- Track for the wheels of an 18.3 m travelling bridge in a ring mill; two parallel tracks, indoors, in scale dust.
- Each track fills the 14,940 mm between two stop plates.
- It lies on a steel plate 360 mm wide and 25 mm thick. The plate has butt joints 3,645, 7,470 and 11,295 mm from the first stop.
- Wheels: 500 mm tread with flanges 25 mm deep. The grooves between the flanges are 70 mm wide at the tread on one track and 90 mm on the other.
- Heaviest wheel load 115 kN. Each wheel also drives with 4 kN through friction.
- Bar comes in 6 m lengths.
- Four tracks a year.

A flat S355 bar, 60 × 40 mm, does this without a rolled crane rail. It leaves 5 mm each side in the 70 mm groove and 15 mm in the other, so one track guides the bridge and the other allows for error in the gauge.

The load gives 115,000 / (500 × 60) = 3.8 N/mm² on the projected tread. At 40 mm high, the bar holds the 25 mm flanges 15 mm clear of the plate below.

Three equal lengths of 4,980 mm fill a track and come out of 6 m bar. Their joints fall at 4,980 and 9,960 mm, at least 1,335 mm from any joint in the plate, so no wheel meets two joints at once. Nothing in the bar's own shape holds it to the plate or to the next length, so welds do both. Each length is fillet welded to the plate along both sides, with legs of 8 mm, which stay 7 mm below the wheels' flanges. All lengths come sawn square and alike. Where they meet, their ends are bevelled on site, joined with a full butt weld and ground flush on top and at the sides, for tread and flanges. The ends at the stops stay square. The running face stays unpainted and dry, because the drive depends on grip.

CAD program (CadQuery, mm):

```python
"""Runway rail: one of the three lengths of a track, along z from 0; x is across the track and y is up.

It is sawn square; ends that meet another length are bevelled on site for their butt weld.
"""

import cadquery as cq

M24 = 24
RAIL, RAIL_LENGTHS = {"type": "rect", "w": 60, "h": 40}, 3
TRUCK_T = 20
BRIDGE_BUFFER = (250, 250, M24)
END_TRUCK_HALF = 1900
BRIDGE_RANGE = (-2250, 8350)
BRIDGE_STOPS = [end + s * (END_TRUCK_HALF + TRUCK_T + BRIDGE_BUFFER[1]) for end, s in zip(BRIDGE_RANGE, (-1, 1))]
RUNWAY_RAIL_L = (BRIDGE_STOPS[1] - BRIDGE_STOPS[0]) / RAIL_LENGTHS

result = cq.Workplane("XY").rect(RAIL["w"], RAIL["h"]).extrude(RUNWAY_RAIL_L)
```
